This piece carries rinse water from the back of a dryer's bowl into a plastic drain box. Up to 9 L/min of deionised water runs through it, with chips of broken wafers now and then.

Measure from the rear face of the bowl's back plate, along the outlet's axis, which falls 10° toward the rear. The plate is 316L, 6.35 mm thick, with a 41.25 mm hole on the axis, and is electropolished once everything is joined to it. The box has a 44.7 mm bore, open to 36 mm from the datum. An O-ring 44 × 2.5 sits in it, in a groove 48.45 mm across and 3.4 mm wide, centred at 18.65 mm. On the underside the bore breaks through the box's inner wall at 31.6 mm.

The box is pushed on from behind, by feel, and comes off for service. No load beyond that. 150 a year.

Water must leave the plate without a step and pass the O-ring without a leak. A length of 316L tube, 44.45 mm outside with a 1.6 mm wall, does both. Its 41.25 mm bore matches the plate's hole, and its outside squeezes the 2.5 mm ring into 2 mm, or 20 %. It is TIG welded to the plate and polished with it, which also smooths the sealing surface.

I saw it 34 mm long. That takes the lower lip 2.4 mm past the box's inner wall, so chips drop inside the box and not into the joint.

The ring stands in to about 43.4 mm, and the box is fitted blind. The free end is therefore turned to a taper, down to 42.85 mm over its last 2.5 mm, so it enters the ring before it starts to spread it. The full diameter still runs to 31.5 mm, well past the groove.

CAD program (CadQuery, mm):

```python
"""Drain outlet."""

import cadquery as cq

PIPE_LEAD = 0.8, 2.5  # on pipe ends that enter an O-ring
DRAIN_D, DRAIN_WALL, OUTLET_L = 44.45, 1.6, 34

outside = DRAIN_D / 2
bore = outside - DRAIN_WALL

outlet = (
    cq.Workplane("XZ")
    .polyline(
        [
            (bore, 0),
            (outside, 0),
            (outside, OUTLET_L - PIPE_LEAD[1]),
            (outside - PIPE_LEAD[0], OUTLET_L),
            (bore, OUTLET_L),
        ]
    )
    .close()
    .revolve(360, (0, 0), (0, 1))
)

result = outlet
```
